- Floor of the box that carries one motor at the end of a racing quadcopter's arm. Positions are along the arm from the motor's axis; "in" is towards the hub.
- The arm, a 20 mm square tube, lies on the floor and ends 16 mm in. Upright M3 bolts pass at 46 and 30 mm in.
- An upright M3 post stands 30 mm out.
- Two side walls, 20 mm apart inside and 3 mm thick, have slots 6.15 mm long at 42.5 mm in and 29 mm out. The floor must key into them.
- The motor's four screws sit on a 25 to 30 mm circle at 45 degrees to the arm. Their heads, up to 7 mm across and 4 high, and their key come up past this part with the box closed. The side walls are cut away round the heads, and pocketed 2 mm deep inside below them.
- Thrust of 50 N gives 1,900 N mm at the middle of the arm bolts, or a 95 N pull in the floor.
- 1,200 a year; no dies.

The load is light: even the 5.5 mm spine, 3 mm thick, sees only 95 / 16.5 = 5.8 MPa. Access to the motor screws therefore shapes the plate. It is routed from 3 mm phenolic laminate.

Between 16 mm in and 16 mm out it narrows from 19.9 to 5.5 mm. A 10 mm spine would leave 5 mm to each wall, which is too little for M4 screws: a 7 mm head can't come up flat, and however it is tipped, the head and its 4 mm shank need at least 5.7 mm. The 5.5 mm spine leaves 7.25 mm to each wall, so the head comes up flat. The screws of the smallest circle stand 8.8 mm off the centreline, so the key comes up clear of the spine's edge at 2.75. Those of the largest stand 10.6 mm off, past the wall's face at 10, so there a ball-ended key leans about 10 degrees and uses the wall's pocket.

Both ends keep the full width, for the bolts and for 6 mm tabs that key into the side walls. At 19.9 mm the plate is narrower than the tube, so the walls clamp the tube first. The inner end is pointed and has a bevel on its upper face, 0.6 mm at the rounded tip, which leads the tube in. The outer end has a shallow round notch that leaves 2.4 mm beyond the post's hole.

The model, in CadQuery:

```python
"""Motor bottom plate."""

import cadquery as cq

PLATE = 3
TUBE = 20
M3_HOLE = 3.2
TAB = 6
TAB_LEAD = 0.5
LEAD_IN = 1  # bevel on the upper face, from the point before it is rounded; the tube slides on over it
RELIEF, RELIEF_IN = 0.8, 0.5
LOBE = TUBE - 0.1  # the plate's width, so that the side walls clamp the tube and not this plate
BOX_FROM, BOX_POINT, BOX_TIP = -51.5, -55, 37
BOX_BOLTS = (-46, -30)
BOX_TABS = (-42.5, 29)
TIP_POST = 30
TIP_NOTCH_RADIUS, TIP_NOTCH_ROOT = 8, 34
SPINE = [(18, LOBE / 2, 0.5), (16, 2.75, 2)]  # the motor screws and their key go in beside this waist; an M4 head, 7 across, comes up flat
FACE = TUBE / 2 + PLATE  # outer face of any plate round a tube, from the tube's axis


def contour(corners):
    """A plate through corners (x, y, radius)."""
    body = cq.Workplane("XY").polyline([c[:2] for c in corners]).close().extrude(PLATE)
    for x, y, radius in corners:
        if radius:
            body = body.edges(cq.selectors.NearestToPointSelector((x, y, PLATE / 2))).fillet(radius)
    return body


def about_x(half):
    return half + [(x, -y, r) for x, y, r in reversed(half) if y]


def about_y(half):
    return half + [(-x, y, r) for x, y, r in reversed(half) if x]


def lead_in():
    """What a bevel across the plate's point takes off its upper face, on which the tube lies."""
    return (
        cq.Workplane("XZ")
        .polyline([(BOX_POINT + LEAD_IN, PLATE), (BOX_POINT, PLATE - LEAD_IN), (BOX_POINT, PLATE)])
        .close()
        .extrude(TUBE / 2, both=True)
    )


def box_blank(edge):
    """The plate's outline and holes: pointed root, notched tip, tabs and bolt holes."""
    tabs = (
        cq.Workplane("XY")
        .pushPoints([(x, 0) for x in BOX_TABS])
        .rect(TAB, 2 * FACE)
        .extrude(PLATE)
        .edges("|Z")
        .fillet(TAB_LEAD)
    )
    reliefs = [
        (x + i * (TAB / 2 + RELIEF_IN), j * (LOBE / 2 + RELIEF_IN))
        for x in BOX_TABS
        for i in (-1, 1)
        for j in (-1, 1)
    ]
    return (
        contour(about_x([(BOX_POINT, 0, 6), (BOX_FROM, LOBE / 2, 1), *edge, (BOX_TIP, LOBE / 2, 1)]))
        .union(tabs)
        .pushPoints([(TIP_NOTCH_ROOT + TIP_NOTCH_RADIUS, 0)])
        .circle(TIP_NOTCH_RADIUS)
        .cutThruAll()
        .pushPoints(reliefs)
        .circle(RELIEF)
        .cutThruAll()
        .pushPoints([(x, 0) for x in (*BOX_BOLTS, TIP_POST)])
        .circle(M3_HOLE / 2)
        .cutThruAll()
    )


result = box_blank(about_y(SPINE)[::-1]).cut(lead_in())
```
